The cart's bed is bolted to its chassis at four places, and each needs a threaded anchor on the chassis.

Datum: the inner face and top edge of the 8 mm chassis side plate. Two M16 x 40 bolts come down 64 mm inward from that face, 60 mm apart along the cart. They pass through a washer (3 mm) and the bed's own plate (16 mm, with 20 mm holes), which lies flat across the side plate's top edge. At the tightest place there are 180 mm free along the cart. The underside can't be reached once the cart is built.

The bed's beams stand over the side plates, so the payload goes straight down into those. The anchor sees braking, 1.4 kN each, and 1.2 kN each when the cart is hoisted by its bed.

Since no spanner reaches underneath, the anchor itself is the nut. The bolts have 40 - 19 = 21 mm left below the bed's plate, so 20 mm of flat bar uses nearly all of it and gives 1.25 diameters of thread in S235.

The bar is welded to the side plate with its top level with the plate's edge, so the bed's plate lies on both. Hoisting hardly bends it: 1.2 kN on a 64 mm lever, over a section 120 x 20 mm, is about 10 MPa. The thread sets the thickness, not the load.

It is 120 mm long, which leaves 30 mm beyond each bolt and room to weld at the tight place, and 92 mm wide, 28 beyond the bolts. Saw, two tapped holes, weld.

CAD program (OpenSCAD, mm):

```openscad
// Chassis pad. z = 0 is its underside, and y = 0 its edge toward the cart's middle; the side plate's inner face is at y = 92, and its top edge at z = 20.

$fn = 96;

eps = 0.01;

// bed mounts
pad_w = 120;
pad_bolt_x = 30;
pad_bolt_y = 228;
chassis_pad_t = 20;
chassis_pad_y = 200;
chassis_pad_holes = [for (e = [-1, 1]) [e * pad_bolt_x, pad_bolt_y - chassis_pad_y]];
chassis_y = 300;
side_t = 8;
inside_y = chassis_y - side_t;

// Drills through the pad at points of its underside.
module holes(diameter, points) {
    for (p = points)
        translate([p[0], p[1], -eps])
            cylinder(d = diameter, h = chassis_pad_t + 2 * eps);
}

module chassis_pad() {
    difference() {
        translate([-pad_w / 2, 0, 0])
            cube([pad_w, inside_y - chassis_pad_y, chassis_pad_t]);
        holes(16, chassis_pad_holes);
    }
}

chassis_pad();
```
